- Job: hold the bearing housing of a belt countershaft in a robot arm, and let it shift along x to tension a belt.
- Datum: countershaft axis, on the faces of the frame's pads.
- Pads: three M4 threads on Ø88, at 90°, 180° and 270°.
- Housing: Ø33.96 body through the plate; Ø50 flange, 4 mm thick, against the underside, with three Ø3.4 holes on Ø42 from 0°. Its M3 × 8 screws come from below.
- A Ø68 pulley turns 6 mm above the pads. Its belt leaves towards +x.
- Load: at least 320 N belt pull towards −x, 26.5 mm above the pads.
- Adjustment needed: about 1.5 mm each way.
- Quantity: 3,000 a year.

The pulley leaves 6 mm, so the plate must be flat and stiff: 4 mm S235, laser cut, with 2 mm of air above it. The same 4 mm gives the M3 screws a full thread without nuts. An M3 × 8 through the 4 mm flange ends flush with the top and can't touch the pulley.

The outline is a Ø56 disc with three arms, 18 mm wide, to the pads. No arm points towards +x.

All three slots run along x, 4.5 mm wide with 4 mm between end centres. That gives 2 mm of travel each way and leaves at least 4.75 mm of steel around each slot. The Ø34.2 centre hole locates the housing with 0.24 mm of play. That is enough, because the belt's tension sets the final position.

CAD program (CadQuery, mm):

```python
"""Countershaft plate."""

import math
import cadquery as cq

CLEAR = {3: 3.4, 4: 4.5, 5: 5.5, 8: 9}
PLATE = 4


def circle_of(d, count, start=0, centre=(0, 0)):
    """Evenly spaced points on a bolt circle."""
    return at_angles(d, [start + k * 360 / count for k in range(count)], centre)


def at_angles(d, angles, centre=(0, 0)):
    return [(centre[0] + d / 2 * math.cos(math.radians(a)), centre[1] + d / 2 * math.sin(math.radians(a))) for a in angles]


COUNTER_SLOTS = at_angles(88, (90, 180, 270))
COUNTER_PLATE_D = 56
COUNTER_ARM_W = 18
SLOT_TRAVEL = 4
HOUSING_D = 34
HOUSING_HOLES = circle_of(42, 3)


plate = cq.Workplane("XY").circle(COUNTER_PLATE_D / 2).extrude(PLATE)
for x, y in COUNTER_SLOTS:
    arm = (
        cq.Workplane("XY")
        .center(x / 2, y / 2)
        .slot2D(math.hypot(x, y) + COUNTER_ARM_W, COUNTER_ARM_W, math.degrees(math.atan2(y, x)))
        .extrude(PLATE)
    )
    plate = plate.union(arm)

plate = (
    plate.edges("|Z")
    .filter(lambda e: abs(math.hypot(e.Center().x, e.Center().y) - COUNTER_PLATE_D / 2) < 0.01 and abs(e.Center().y) > 1)
    .fillet(PLATE)
)

result = (
    plate.faces(">Z")
    .workplane(origin=(0, 0, PLATE))
    .pushPoints(COUNTER_SLOTS)
    .slot2D(SLOT_TRAVEL + CLEAR[4], CLEAR[4])
    .cutThruAll()
    .pushPoints([(0, 0)])
    .hole(HOUSING_D + 0.2)
    .pushPoints(HOUSING_HOLES)
    .hole(3)
)
```
